A curved thigh brace on a leg exoskeleton is wider than the part of the link it can be screwed to. This piece goes between them and supports the brace. Positions are from the brace's middle, along the leg.

- Link: a tube with a 31 mm wide flat face. Behind its wall, M4 threads lie 8 mm each side of the centreline, 25.5 and 48.5 mm toward the knee.
- Toward the hip a bar slides inside the tube, so no screw may enter there.
- Brace: 2.5 mm sheet, 115 mm along the leg, with M4 clearance holes at those four points and at their mirror images toward the hip. M4 x 8 screws are used at the latter.
- Load: 320 N, across the leg, on the brace 88 mm off the link's face.
- Four pieces a year, carried on the leg.

The brace can be screwed through to the link at one end only. The seat therefore has two sets of holes: four of 4.5 mm that let the long screws pass into the link, and four M4 threads that hold the brace's other half to the seat itself.

Thread length sets the thickness. An M4 x 8 screw through 2.5 mm of brace leaves 5.5 mm, so a 6 mm seat uses it all and keeps the tip off the tube.

At 108 mm long, the seat backs nearly the whole width of the brace. It is 25 mm wide, inside the tube's flat. The load's 28 N m pries from one edge against the screws 20.5 mm away: about 1,370 N, shared by the two that reach the link on that side.

These are low stresses, so 6061-T6 flat bar is enough, sawn and drilled in a jig. Four 14 mm holes take out 10 g.

The part in CadQuery (millimetres):

```python
"""Brace seat."""

import cadquery as cq

CLEAR = {3: 3.4, 4: 4.5, 5: 5.5, 6: 6.6}  # clearance holes
TENON_SCREWS = [(x, s) for x in (-8, 8) for s in (358, 381)]
BRACE_MIDDLE, BRACE_SEAT = 332.5, 6
SEAT, SEAT_HOLES = (25, 108), (14, (-37, -10, 10, 37))  # holds the brace along its whole width
SEAT_SCREWS = [(x, 2 * BRACE_MIDDLE - s) for x, s in TENON_SCREWS]

seat = (
    cq.Workplane("XY")
    .box(*SEAT, BRACE_SEAT, centered=(True, True, False))
    .translate((0, 0, -BRACE_SEAT))
    .faces(">Z")
    .workplane(origin=(0, 0, 0))
)
for screws, size in ((TENON_SCREWS, CLEAR[4]), (SEAT_SCREWS, 4)):
    seat = seat.pushPoints([(x, BRACE_MIDDLE - s) for x, s in screws]).hole(size)
seat = seat.pushPoints([(0, y) for y in SEAT_HOLES[1]]).hole(SEAT_HOLES[0])

result = seat
```
